Four controls of a combat robot sit under holes in its sloping cover and need a carrier. Datum: the middle of a bulkhead's upper edge, 10 mm thick; y to the rear, z up.

The bulkhead has M5 threads in that edge at x = −55, 0 and 55. The cover is 2.8 thick and falls 20.7° to the rear. Its 22 mm holes are at x = 60, 12, −26 and −64, centred on the outer skin at y = 74, z = 103, and square to it.

At x = 60 goes the main switch. It mounts from below, with a 44 × 44 body, a 14 mm stem that rises 14 from its mounting face, and two M4 screws at ±16 in x. The others are M12 panel units with heads up to 8 high. All tops must stay below the outer skin.

A user presses on the switch with 50 N. A crash adds about 40 N sideways. One robot a year.

One strip of 2 mm 5052-H32, 180 mm wide, laser-cut and bent twice, makes foot, riser and panel. This alloy takes a 2 mm inner radius.

The panel lies parallel to the cover, 18 mm below its outer skin. The switch's stem then ends 6 mm below the skin, and the cover's inner face clears the panel by 15 mm. The riser stands just behind the bulkhead, about 107 mm high, and the panel runs 87 mm down the slope from it, enough for the 44 mm switch body.

Pressing the switch bends the foot at its screws: 50 N × 68 mm = 3,400 N mm on 108 mm³ gives 31 MPa, against a yield of about 190 MPa.

The panel has a 15 mm hole for the stem with two of 4.5 mm beside it, and three of 12.4 mm. The foot's holes are 6 mm for M5, so the panel can be shifted until the controls sit under the cover's holes.

The model, in CadQuery:

```python
"""Bridge. Foot, riser and panel of one sheet; z = 0 is the bulkhead's upper edge, whose middle, the brief's datum, lies at y = 826 here."""

from math import asin, cos, degrees, radians, tan
import cadquery as cq

SIDES = (1, -1)
CLEAR = {3: 3.4, 4: 4.5, 5: 5.5, 6: 6.6, 8: 9, 10: 11, 12: 13}  # clearance holes
BULKHEAD_Y, BULKHEAD_T = 821, 10
BULKHEAD_SCREW_X = (-55, 0, 55)
DECK_T = 3
COWL_RIDGE = [(120, 144), (338, 247), (478, 260), (1165, 0)]  # y and height over the deck: brow, roof, tail
STRAP_R = 2
BRIDGE_W, BRIDGE_T, BRIDGE_FOOT_Y, BRIDGE_RISER_Y, PANEL_DROP, PANEL_END = 180, 2, 816, 838, 18, 28
SWITCH_X, SWITCH_Y, SWITCH_SCREW = (60, 12, -26, -64), 900, 16  # main switch, receiver switch, lamp, charging socket

BULKHEAD_SCREWS = [(x, BULKHEAD_Y + BULKHEAD_T / 2) for x in BULKHEAD_SCREW_X]
PUSH_SWITCH_D = 12
MAIN_KEY_D = 14

(y0, z0), (y1, z1) = COWL_RIDGE[-2:]
TAIL_NORMAL = cq.Vector(0, z0 - z1, y1 - y0).normalized()
TAIL_Z = z0 + (z1 - z0) * (SWITCH_Y - y0) / (y1 - y0)
PANEL = cq.Plane(
    origin=cq.Vector(0, SWITCH_Y, TAIL_Z + DECK_T) - TAIL_NORMAL * PANEL_DROP,
    xDir=(1, 0, 0),
    normal=TAIL_NORMAL,
)  # its upper face; y runs down the slope
PANEL_SLOPE = degrees(asin(TAIL_NORMAL.y))
PANEL_KNEE = (BRIDGE_RISER_Y - PANEL.origin.y) / cos(radians(PANEL_SLOPE))
SWITCH_SCREWS = [(SWITCH_X[0] + s * SWITCH_SCREW, 0) for s in SIDES]
PANEL_HOLES = [
    ((SWITCH_X[0], 0), MAIN_KEY_D + 1),
    *[(place, CLEAR[4]) for place in SWITCH_SCREWS],
    *[((x, 0), PUSH_SWITCH_D + 0.4) for x in SWITCH_X[1:]],
]


def on_panel(x, y=0, z=0):
    return PANEL.toWorldCoords((x, y, z)).toTuple()


t, r = BRIDGE_T, STRAP_R
inner_knee = PANEL_KNEE + t * tan(radians(45 + PANEL_SLOPE / 2))
knee, top, under, crook = [
    on_panel(0, y, z)[1:] for y, z in ((PANEL_KNEE, 0), (PANEL_END, 0), (PANEL_END, -t), (inner_knee, -t))
]
bends = [((BRIDGE_RISER_Y, t), r), (knee, r + t), (crook, r), ((BRIDGE_RISER_Y + t, 0), r + t)]

bridge = (
    cq.Workplane("YZ")
    .polyline([
        (BRIDGE_FOOT_Y, 0), (BRIDGE_FOOT_Y, t), (BRIDGE_RISER_Y, t), knee,
        top, under, crook, (BRIDGE_RISER_Y + t, 0),
    ])
    .close()
    .extrude(BRIDGE_W / 2, both=True)
)
for (y, z), radius in bends:
    bridge = bridge.edges(cq.selectors.NearestToPointSelector((0, y, z))).fillet(radius)

bridge = (
    bridge.copyWorkplane(cq.Workplane("XY", origin=(0, 0, t)))
    .pushPoints(BULKHEAD_SCREWS)
    .hole(CLEAR[5] + 0.5, 2 * t)
)
for place, d in PANEL_HOLES:
    bridge = bridge.copyWorkplane(cq.Workplane(PANEL)).pushPoints([place]).hole(d, t + 1)

result = bridge
```
